This is the first of two segments of a robot finger. The origin is its root pivot, z runs to the fingertip and y toward the finger's back.
- Root: it swings on a fixed 3 mm pin between two cheeks 16.6 apart and 28 across. Measured from the slider's line, it goes from 26 degrees back to 34 toward the grip.
- Tip joint: at z = 44, a 3 mm pin, knurled at one end, carries the tip's 12 mm wide tongue. The pin stays fixed in this segment.
- A 2 mm cross pin in the tongue lies 4 behind that pivot and travels 45 degrees toward +z. This segment must stop it at both ends.
- A push rod and its 7 mm slider come up from the root to the cross pin. The slider keeps to a straight line 10.5 behind the root pivot; the rod is 44 long between its pins, 3.2 deep and 1.9 thick.
- A spring's 13 mm leg, between x = 3.4 and 6, presses toward the back just below the tip joint.
- A rubber pad, 19 x 28, is glued on the gripping side at z = 21.
- Torque at the root: 1.6 N m at peak.
- Thirty a year, for dry household use.

The segment is mostly a housing: rod, slider, spring and two joints share a body 24 wide. The inner tunnel narrows toward the tip joint between walls closed but for one slot, which would be awkward to mill, so I sinter it in PA12.

- The root end is thinned to 16, to turn in the 16.6 gap. Its hole is 3.2, so it runs free on the fixed pin.
- At z = 44 the hole is 2.98, so the pin grips there and the tip turns on it. Sintering holds only 0.2 to 0.3, so both pivot holes must be sintered 0.4 small and reamed to 3.2 and 2.98; the model still has them at these finished sizes. A 12.6 slot leaves two walls of 5.7 beside the tongue.
- A curved slot, 2.4 wide at radius 4, guides the cross pin. Its ends stop the tip at 0 and 45 degrees, with no extra part.
- The tunnel is 7.6 wide for the slider, and a pocket beside it holds the spring's leg.
- The tunnel's back wall has a slot for the rod, 3 wide, from its lower edge at z = 13.5 up to z = 32. With the root closed past about 25 degrees, the rod would strike the lower edge of an unslotted wall before the tip has curled 45 degrees; at 34 degrees it would do so after about 12. Full curl takes it 1.9 into the wall, which is no thicker there, so the slot goes right through. The rod is back inside the tunnel from about z = 29, and has 0.55 on each side in the slot.
- The gripping face is flat at y = −9 for the pad, with scooped sides. Edges on the back are rounded by 2.

The part in OpenSCAD (millimetres):

```openscad
// Finger segment. The first segment, about its own pivot: z runs along the finger, y out of its back.

$fn = 96;
eps = 0.01;

SIDES = [1, -1];  // the segment's +x side, then its -x side

KNUCKLE_GAP = 16.6;
NUT_D = 7;
ROD_SLOT = 3;  // the slot in the tunnel's back wall: its width and its upper end
ROD_SLOT_END = 32;
SEGMENT = 44;
HEEL = 4;
SEGMENT_W = 24;
TONGUE_W = 12;
TIP_CURL = 45;
SEGMENT_BACK = [[15, 13], [10.5, SEGMENT - 9]];
NYLON_GRIP = 0.02;
SEGMENT_PAD_Z = 21;
FINGER_EDGE = 2;
SCALLOP = [30, 2, 20];   // radius, depth and lean of the scoops beside the pad
BACK_SEAM = [0.8, 0.4];  // width and depth
SPRING_X = [3.4, 6];
SPRING_R = 2.2;
SPRING_WIRE = 0.5;
SPRING_LEG = 13;

TOP = SEGMENT + 8.5;
BACK_TOP = [8.5, TOP];
ARC_STEP = 3.75;

function unit(v) = v / norm(v);
function along(a, b, t) = a + (b - a) * t;

// the points of a corner p between its neighbours, rounded to radius r
function rounded(before, p, after, r) =
    let (
        back = unit(before - p),
        on = unit(after - p),
        half = acos(back * on) / 2,
        centre = p + unit(back + on) * r / sin(half),
        start = p + back * r / tan(half) - centre,
        from = atan2(start.y, start.x),
        sweep = -sign(cross(back, on)) * (180 - 2 * half),
        steps = ceil(abs(sweep) / ARC_STEP)
    )
    [for (i = [0:steps]) centre + r * [cos(from + sweep * i / steps), sin(from + sweep * i / steps)]];

function xy(c) = [c[0], c[1]];

// a profile through corners [u, v] or [u, v, fillet radius]
module outline(corners) {
    n = len(corners);
    polygon([
        for (k = [0:n - 1])
            let (c = corners[k])
            each len(c) < 3
                ? [c]
                : rounded(xy(corners[(k + n - 1) % n]), xy(c), xy(corners[(k + 1) % n]), c[2])
    ]);
}

// a profile drawn in y and z, extruded to both sides of the middle
module across(width) {
    rotate([90, 0, 90])
        linear_extrude(width, center = true)
            children();
}

// a convex profile across the whole segment, its side edges rounded
module soft_slab(corners) {
    hull()
        for (a = [0:ARC_STEP:90])
            across(SEGMENT_W - 2 * FINGER_EDGE * (1 - sin(a)))
                offset(delta = -FINGER_EDGE * (1 - cos(a)))
                    outline(corners);
}

module body() {
    back = [SEGMENT_BACK[0].x, SEGMENT_BACK[0].y, 3];
    top = [[BACK_TOP.x, BACK_TOP.y, 8], [-9, TOP, 8]];

    across(SEGMENT_W - 2 * FINGER_EDGE)
        outline([[-9, -9, 8.9], [9, -9, 8.9], [9, 0], back, SEGMENT_BACK[1], top[0], top[1]]);

    // the back bends inwards, so a lower and an upper slab overlap there
    lower_end = along(SEGMENT_BACK[0], SEGMENT_BACK[1], 1.3);
    soft_slab([[-9, 0], [9, 0], back, lower_end, [-9, lower_end.y]]);

    upper_end = along(BACK_TOP, SEGMENT_BACK[1], 1.8);
    soft_slab([[-9, upper_end.y], upper_end, top[0], top[1]]);
}

module scoops() {
    radius = SCALLOP[0];
    depth = SCALLOP[1];
    lean = SCALLOP[2];
    for (side = SIDES)
        translate([side * SEGMENT_W / 2, -9, SEGMENT_PAD_Z])
            rotate([0, 0, -side * lean])
                translate([side * (radius - depth), 0, 0])
                    rotate([90, 0, 0])
                        cylinder(r = radius, h = 14, center = true, $fn = 240);
}

module knuckle_relief() {
    for (side = SIDES)
        translate([side * (KNUCKLE_GAP / 2 - 0.3 + 2.5), 0, 0])
            across(5) {
                circle(12);
                translate([-20, -21]) square([40, 30]);
            }
}

module heel_slot() {
    steps = 16;
    sweep = TIP_CURL - 5.6;
    for (i = [0:steps - 1])
        hull()
            for (k = [i, i + 1])
                let (a = 2.8 + sweep * k / steps)
                translate([HEEL * cos(a), SEGMENT + HEEL * sin(a)])
                    circle(d = 2.4);
}

difference() {
    body();
    scoops();

    translate([0, (SEGMENT_BACK[0].x + SEGMENT_BACK[1].x) / 2, (SEGMENT_BACK[0].y + SEGMENT_BACK[1].y) / 2])
        cube([SEGMENT_W + 2 * eps, 2 * BACK_SEAM[1], BACK_SEAM[0]], center = true);

    knuckle_relief();

    // tunnel
    across(NUT_D + 0.6)
        polygon([
            [-2, -12], [20, -12], [20, 13.5], [13, 13.5], [8.8, SEGMENT - 8],
            [1, SEGMENT - 8], [1, 10], [3.5, 4], [3.5, -3]
        ]);

    // the push rod swings out through the back wall when root and tip are both closed
    translate([-ROD_SLOT / 2, 5, 13])
        cube([ROD_SLOT, 15, ROD_SLOT_END - 13]);

    // room for the tip's tongue
    translate([-(TONGUE_W + 0.6) / 2, -15, SEGMENT - 8.5])
        cube([TONGUE_W + 0.6, 30, 30]);

    // pocket for the spring's leg
    translate([SPRING_X[0] - 0.3, SPRING_R + SPRING_WIRE / 2 - 5, SEGMENT - SPRING_LEG - 1])
        cube([3.2, 5, SPRING_LEG]);

    // the heel pin runs in this slot, whose ends stop the tip
    across(2 * SEGMENT_W) {
        heel_slot();
        circle(1.6);
    }

    translate([0, 0, SEGMENT])
        rotate([0, 90, 0])
            cylinder(d = 3 - NYLON_GRIP, h = 2 * SEGMENT_W, center = true);
}
```
